- Corner leg of a dust collector. It also carries the joint flange a quarter of the way up the casing.
- Datum: the casing's outer corner, at floor level; distances are measured inward from both outer faces.
- Casing wall: 4 mm sheet from 1,240 mm up, with an inside corner radius of 6 mm.
- Foot plate: 260 mm square, its top at 10 mm, centred 100 mm in from both faces.
- Joint flange: underside at 1,828 mm.
- Under the casing a dust hopper comes within 16 mm of both faces.
- Dust bins are rolled out between the legs, so there can be no bracing.
- Load: allow 10 kN down, with two fans running on the roof.
- 80 a year.

The hopper leaves only 16 mm behind each face, so a square tube has no room. An angle that lies against the inside of the casing does. I fold it from 8 mm S235: its outer faces touch the sheet at 4 mm, its inner faces lie at 12, and the hopper stays about 4 mm away.

Each side reaches 210 mm from the corner. Strength asks for far less: 10 kN on some 3,200 mm² is 3 MPa. The width stands in for the missing bracing, because a broad angle fixed to both casing walls resists the sway that the fans set up.

It runs in one piece from the foot plate at 10 mm to the flange at 1,828 mm. The weight above therefore goes straight down the leg and not through 4 mm sheet.

The bend has a 20 mm outside radius, which clears the casing's tighter corner. Cut by laser, folded once, then painted.

The model, in CadQuery:

```python
"""Collector leg. It goes on up inside the lower casing's corner and carries the flange"""

import cadquery as cq

FOOT_T = 10
FILTER_T = 4
FILTER_LOW = 1240
FILTER_JOINT = 1840
FILTER_FLANGE_T = 12
FILTER_LEG = 210
FILTER_LEG_T = 8

LOWER_CASING = (FILTER_LOW, FILTER_JOINT - FILTER_FLANGE_T)

inside_radius = 1.5 * FILTER_LEG_T
inner = FILTER_T + FILTER_LEG_T
bend = inner + inside_radius

result = (
    cq.Workplane("XY", origin=(0, 0, FOOT_T))
    .moveTo(-FILTER_T, -FILTER_LEG)
    .lineTo(-FILTER_T, -bend)
    .tangentArcPoint((-bend, -FILTER_T), relative=False)
    .lineTo(-FILTER_LEG, -FILTER_T)
    .lineTo(-FILTER_LEG, -inner)
    .lineTo(-bend, -inner)
    .tangentArcPoint((-inner, -bend), relative=False)
    .lineTo(-inner, -FILTER_LEG)
    .close()
    .extrude(LOWER_CASING[1] - FOOT_T)
)
```
